A small aluminium carriage slides along the flat, hard anodised top of a barrel on two runners, one each side of a central slot. Design the runner.

Heights are from the barrel's top, widths from its middle. The carriage's underside is at 0.8. In it, centred at 8.7, runs a dovetail groove 2.9 mm wide at the mouth, 3.7 mm at the root and 1.2 mm deep. The groove is 72 mm long and is closed by a screwed-on cover at each end. Inboard, the carriage has a rib out to 4.75; the barrel's flat ends at about 13.

The pair carries 315 N at up to 0.35 m/s, and the light carriage alone runs at 2 m/s. The play under the runner decides how far the carriage rocks, so keep it to a few hundredths. Greased at assembly, -20 to 80 °C. The customer replaces runners on site by taking off one cover. 2,400 a year.

Grease, light pressure and an anodised track suit acetal, and a constant section suits an extruded profile cut to length. The dovetail holds the strip with no screws, so a new one simply slides in.

The sole is 7.2 mm wide, from 5.1 to 12.3 mm, which clears the rib and stays on the flat. Less the grease groove, the pair bears on 2 × 6.4 × 71.2 = 911 mm², so 315 N makes 0.35 MPa. The grease groove is 0.8 mm wide and 0.3 mm deep.

An extruded profile isn't accurate enough for the play, so the sole is skimmed to thickness and leaves 0.03 mm to the barrel. The sole's back bears on the carriage; the dovetail has 0.15 mm of play and carries nothing.

The length is 71.2 mm, 0.4 mm short at each end. From 20 to 80 °C the acetal grows by about 0.5 mm, and a full-length strip would jam between the covers.

CAD program (CadQuery, mm):

```python
"""Wear strip, the runner. z is from the barrel's underside, so the barrel's top is at 52; y is from the strip's own middle, 8.7 from the barrel's."""

import cadquery as cq

SQUARE = 52
CARRIAGE_L = 86
CARRIAGE_BOTTOM = 52.8
WIPER_T = 7
YOKE_L = CARRIAGE_L - 2 * WIPER_T
WEAR_W = 7.2
WEAR_GAP = 0.03
WEAR_END_PLAY = 0.4  # to each end cover, or wiper, for the acetal to grow into when hot
WEAR_NECK_W, WEAR_ROOT_W, WEAR_TOP, WEAR_PLAY, GREASE_W, GREASE_DEPTH = 2.6, 3.4, 54, 0.15, 0.8, 0.3


def both_sides(half):
    """An outline that is symmetric about its first coordinate."""
    return half + [(-a, b) for a, b in reversed(half) if a]


def dovetail(play):
    """One side of a wear strip's dovetail, as (y, z) about its middle; play widens it to its groove."""
    return [(WEAR_NECK_W / 2 + play, CARRIAGE_BOTTOM), (WEAR_ROOT_W / 2 + play, WEAR_TOP - WEAR_PLAY + play)]


def wear_section(stock=0):
    """A wear strip: a wide sole with a grease groove, which bears on the carriage's underside, and the dovetail that keeps it there."""
    sole = SQUARE + WEAR_GAP
    return both_sides([(GREASE_W / 2, sole + GREASE_DEPTH), (GREASE_W / 2, sole - stock), (WEAR_W / 2, sole - stock), (WEAR_W / 2, CARRIAGE_BOTTOM), *dovetail(0)])


# Slides greased on the barrel beside the central slot; the pair takes the payload and the roll
strip = (
    cq.Workplane("YZ")
    .polyline(wear_section())
    .close()
    .extrude(YOKE_L / 2 - WEAR_END_PLAY, both=True)
)

result = strip
```
